- Holds down the sheet cover on the head of a driverless truck, which carries a small lidar.
- Sits between two sheet cheeks, 102 mm apart inside, and directly under the cover.
- The cover is 2 mm thick. At each of these parts it has two 4.5 holes, 80 mm apart, for M4 × 8 button screws.
- The cover comes off for service, and with it on nobody can reach behind. Cables lie inside the head.
- Loads: the cover and the lidar, under 5 kg together, shaken by the truck's driving.
- 800 a year.

The screws must find a thread that stays put, since no hand can hold a nut inside. A 2 mm sheet has too little metal for an M4 that is undone at every service, so a solid bar takes the thread.

At 6 mm thick it gives one and a half diameters. An 8 mm screw through 2 mm of cover then ends flush with the bar's back, and no point stands out toward the cables. The width of 20 mm leaves 8 mm of metal on each side of a hole. The length is 102 mm, to fit between the cheeks, where the ends are welded.

S235 welds easily to the sheet, and the load is far below anything that would matter. The blank is cut by laser, and its two holes, 80 mm apart, are drilled and tapped in a jig.

CAD program (build123d, mm):

```python
"""Head bar."""

from functools import cache
from build123d import *

class Sizes:
    """A named list of sizes."""

    def __init__(self, **sizes):
        self.__dict__.update(sizes)


HEAD_BOX = Sizes(x=(843, 949), t=2, outline=[(440, 1602), (440, 1700), (260, 1765), (150, 1855)], bend=30, speaker_z=1642, baffle=(70, 4), bars=(25, 105), bar=(20, 6),
                 lidar=(100, 150), pod=(55, 300, 140), pod_z=1765, camera_z=1645, recess=(26, 10))
UP = (Align.CENTER, Align.CENTER, Align.MIN)


def disc(d, z0, z1, mode=Mode.ADD, at=((0, 0),)):
    """Cylinders from z0 to z1."""
    add([Solid.make_cylinder(d / 2, abs(z1 - z0), Plane((x, y, min(z0, z1)))) for x, y in at], mode=mode)


def drill(at, d, z0, z1):
    """Holes along z."""
    disc(d, z0, z1, Mode.SUBTRACT, at)


HEAD_INSIDE = HEAD_BOX.x[1] - HEAD_BOX.x[0] - 2 * HEAD_BOX.t
STRAP_BOLTS = [(-40, 0), (40, 0)]


@cache
def make_head_bar():
    with BuildPart() as bar:
        Box(HEAD_INSIDE, *HEAD_BOX.bar, align=UP)
        drill(STRAP_BOLTS, 4, 0, HEAD_BOX.bar[1])
    return bar.part


result = make_head_bar()
```
